The shaft of a quarter-turn air drive takes torque from a plastic vane moulded round it and passes it to the user's load in front and to a stop lever behind. With the chamber's middle as datum, the vane's hub covers ±13.05 mm, seals for an 11 mm shaft sit from 13.3 to 16.6 mm on both sides, and 8 mm bearings from 16.9 to 21.9 mm; the load's 8 mm hub has a 2 x 2 x 12 mm key centred 33 mm to the front, and the lever's 6.1 mm square socket covers 28 to 32.5 mm to the rear, held by an M3 end screw reaching in to 26 mm. It sees 2.7 N m from the air, 3.7 N m in stop impacts both ways, 30 N across at the key and 25 N along the axis; 8,000 a year.

Every stop impact passes through the rear square, so strength there sets the steel: 3,700 / (0.208 × 6³) = 82 MPa in shear, reversed, and slightly more with the thread inside. 42CrMo4 bar, bought hardened and tempered at about 30 HRC, carries it and needs no heat treatment after machining. The square's flats run out in a 1 mm radius, clear of the lever.

- The shaft is turned, milled, ground where bearings and seals run, and nickel-plated.
- The 11 mm middle ends in shoulders 33.7 mm apart, which leaves 0.1 mm of end play between the bearings.
- From 9.3 mm it rises to 11 mm over 1.7 mm, so that the seal lips slide on undamaged.
- Undercuts 0.9 mm wide let the bearings sit against the shoulders.
- Two flats, 9 mm across and 18 mm long, drive the vane by form.
- The ends beyond the bearing seats are 7.98 mm, so hub and bearings slide over them.

CAD program (OpenSCAD, mm):

```openscad
// Shaft. From bar that is sold hardened and tempered, at about 30 HRC.

$fn = 96;
eps = 0.01;

BEARING_W = 5;
BEARING_Z = 16.9;
SHOULDER_PLAY = 0.1;      // end play of the shaft's shoulders between the bearings
SHAFT_D = 8;
SHAFT_TIP = -40.5;
SHAFT_CHAMFER = 0.5;
SHAFT_PLAY = 0.02;        // the ends are g7 once plated
MIDDLE_D = 11;
SEAL_LEAD = [0.85, 1.7];  // seal lands and their lead-in to DIN 3760
UNDERCUT_D = 7.6;
UNDERCUT_W = 0.9;
FLATS_AF = 9;             // drive the vane
FLATS_L = 18;
SQUARE_AF = 6;            // rear end, tapped M3
SQUARE_L = 5.5;
SHAFT_END = 32.5;
END_TAP_DEPTH = 7.5;
SQUARE_ROOT_R = 1;        // the square's flats run out in a radius, clear of the lever
KEY_W = 2;                // parallel key DIN 6885 A 2 x 2 x 12
KEY_L = 12;
KEY_Z = -33;
KEYSEAT_DEPTH = 1.2;
KEY_PRESS = 0.02;         // the keyseat is P9
PITCH = [[3, 0.5], [4, 0.7], [5, 0.8]];
TAP_DRILL = [[3, 2.5], [4, 3.3], [5, 4.2]];
DRILL_POINT = 118;
SHOULDER_Z = BEARING_Z - SHOULDER_PLAY / 2;

// How far a drill's point stands ahead of its full diameter.
function point_length(d) = d / 2 / tan(DRILL_POINT / 2);

// How deep the tap drill's full diameter goes under a blind thread.
function drill_depth(m, thread_depth) = thread_depth + 1.6 * lookup(m, PITCH);

// A blind hole that ends in the drill's point, down from z = 0.
module drilled_hole(d, depth) {
    rotate_extrude()
        polygon([[0, eps], [0, -depth - point_length(d)], [d / 2, -depth], [d / 2, eps]]);
}

// A blind thread over its tap drill, down from z = 0.
module tapped_hole(m, depth) {
    translate([0, 0, -depth])
        cylinder(d = m, h = depth + eps);
    drilled_hole(lookup(m, TAP_DRILL), drill_depth(m, depth));
}

// Outline of the shaft from its middle to one end, as [radius, distance].
function shaft_side(end) =
    let (
        land = MIDDLE_D / 2,
        journal = SHAFT_D / 2,
        stub = (SHAFT_D - SHAFT_PLAY) / 2,
        shoulder = SHOULDER_Z,
        seat_end = BEARING_Z + BEARING_W
    )
    [
        [land, shoulder - SEAL_LEAD[1]],
        [land - SEAL_LEAD[0], shoulder],
        [UNDERCUT_D / 2, shoulder],
        [UNDERCUT_D / 2, shoulder + UNDERCUT_W],
        [journal, shoulder + UNDERCUT_W],
        [journal, seat_end],
        [stub, seat_end],
        [stub, end - SHAFT_CHAMFER],
        [stub - SHAFT_CHAMFER, end],
        [0, end]
    ];

module turned_shaft() {
    front = shaft_side(-SHAFT_TIP);
    rotate_extrude()
        polygon(concat(
            [for (i = [len(front) - 1 : -1 : 0]) [front[i][0], -front[i][1]]],
            shaft_side(SHAFT_END)
        ));
}

module square_flat() {
    rotate([90, 0, 0])
        linear_extrude(2 * SHAFT_D, center = true)
            translate([SQUARE_AF / 2, SHAFT_END - SQUARE_L])
                offset(r = SQUARE_ROOT_R)
                    offset(delta = -SQUARE_ROOT_R)
                        square([SHAFT_D, 2 * SQUARE_L]);
}

module keyseat() {
    w = KEY_W - KEY_PRESS;
    translate([SHAFT_D / 2 - KEYSEAT_DEPTH, 0, KEY_Z])
        rotate([0, 90, 0])
            hull()
                for (x = [-1, 1] * (KEY_L - w) / 2)
                    translate([x, 0, 0])
                        cylinder(d = w, h = KEY_W);
}

difference() {
    turned_shaft();
    for (x = [-FLATS_AF, FLATS_AF])
        translate([x, 0, 0])
            cube([FLATS_AF, MIDDLE_D, FLATS_L], center = true);
    for (a = [0 : 90 : 270])
        rotate([0, 0, a])
            square_flat();
    translate([0, 0, SHAFT_END])
        tapped_hole(3, END_TAP_DEPTH);
    keyseat();
}
```
